- Job: guides the vertical shaft of a card feeder's gate, and carries the gate's knob and the front plate of the card stack.
- Datum: the shaft's axis, with heights from the top of the feed belts. Forward is the way cards travel.
- Shaft: 12 mm, sliding 7 mm. Its shoulder is at 197 at rest and meets the knob's seat at 204.
- A spring round the shaft, 16 mm outside, pushes down on the gate from 64 up; it is 25 long at rest and pushes back with up to 50 N.
- Two fixed 15 mm cross rods, 30 forward, at heights 115 and 172, carry everything.
- Stack plate: on a face 18 behind the axis, with M3 screws at 135 and 190. The gate's fork slides on the same plate, which stops it turning.
- Knob keeper: M4 screws on top, 25 and 37 forward.
- A jammed card pulls the gate forward with about 56 N at belt height.
- 60 a year.

All these faces and bores must stay true to one shaft, so I make one block, milled from aluminium 6061 and anodised. It measures 24 x 63 x 115 mm, from the spring's upper seat at 89 to the knob's seat at 204.

The 12 mm bore is reamed through the full height. A jam pulls 89 mm below its mouth: 56 x 89 = 5,000 N mm. Spread over the 108 mm or more of shaft inside the bore, this is a light side load, and the shaft doesn't bind as it would in a short bush.

The cross rods pass through 15.2 mm bores. An M5 thread from the front meets each, with 7.4 mm of metal for the clamping screw, so the column can be slid along and locked.

The rear face lies 18 mm behind the shaft, level with the fork, and the stack plate can then guide both. Its M3 holes are 9 mm deep, which leaves 3 mm before the shaft's bore.

CAD program (build123d, mm):

```python
"""Gate column. The shaft's axis is x = y = 0, and forward is -y; z = 0 lies 65 below the top of the feed belts."""

from build123d import *

def span(width, middle=0):
    return middle - width / 2, middle + width / 2


def grid(xs, ys, zs=(0,)):
    return [(x, y, z) for x in xs for y in ys for z in zs]


def shifted(points, x=0, y=0, z=0):
    return [tuple(Vector(p) + Vector(x, y, z)) for p in points]


LEFT, RIGHT, FRONT, BACK, DOWN, UP = (Vector(v) for v in ((-1, 0, 0), (1, 0, 0), (0, -1, 0), (0, 1, 0), (0, 0, -1), (0, 0, 1)))
SLIP = 0.1  # play of a clamp bore on its bright bar
TOWER_RODS = [(-30, 180), (-30, 237)]
TOWER_ROD_D = 15
COLUMN = (span(24), (-45, 18), (154, 269))
LIFT_D = 12
KEEPER_HOLES = grid([0], (-37, -25))
STACK_SCREWS = (200, 255)


def block(x, y, z, mode=Mode.ADD):
    """A box between two limits on each axis."""
    with Locations((min(x), min(y), min(z))):
        Box(abs(x[1] - x[0]), abs(y[1] - y[0]), abs(z[1] - z[0]), align=Align.MIN, mode=mode)


def boss(d, points, way, length, mode=Mode.ADD):
    with Locations(*[Plane(p, z_dir=way) for p in points]):
        Cylinder(d / 2, length, align=(Align.CENTER, Align.CENTER, Align.MIN), mode=mode)


def drill(d, points, way, depth):
    """Holes; those of 3, 4 and 5 are tapped M3, M4 and M5, and the others are plain."""
    boss(d, points, way, depth, Mode.SUBTRACT)


def across(points, x):
    """Points given as (y, z), in the plane at that x."""
    return [(x, y, z) for y, z in points]


def rod_clamp(x, front):
    """The bores for both tower rods, and a screw to each from the front."""
    drill(TOWER_ROD_D + SLIP + 0.1, across(TOWER_RODS, x[0]), RIGHT, x[1] - x[0])
    drill(5, [(0, front, z) for _, z in TOWER_RODS], BACK, TOWER_RODS[0][0] - front)


x, y, z = COLUMN
with BuildPart() as part:
    block(x, y, z)
    rod_clamp(x, y[0])
    drill(LIFT_D, [(0, 0, z[0])], UP, z[1] - z[0])
    drill(3, grid([0], [y[1]], STACK_SCREWS), FRONT, 9)
    drill(4, shifted(KEEPER_HOLES, z=z[1]), DOWN, 12)

result = part.part
```
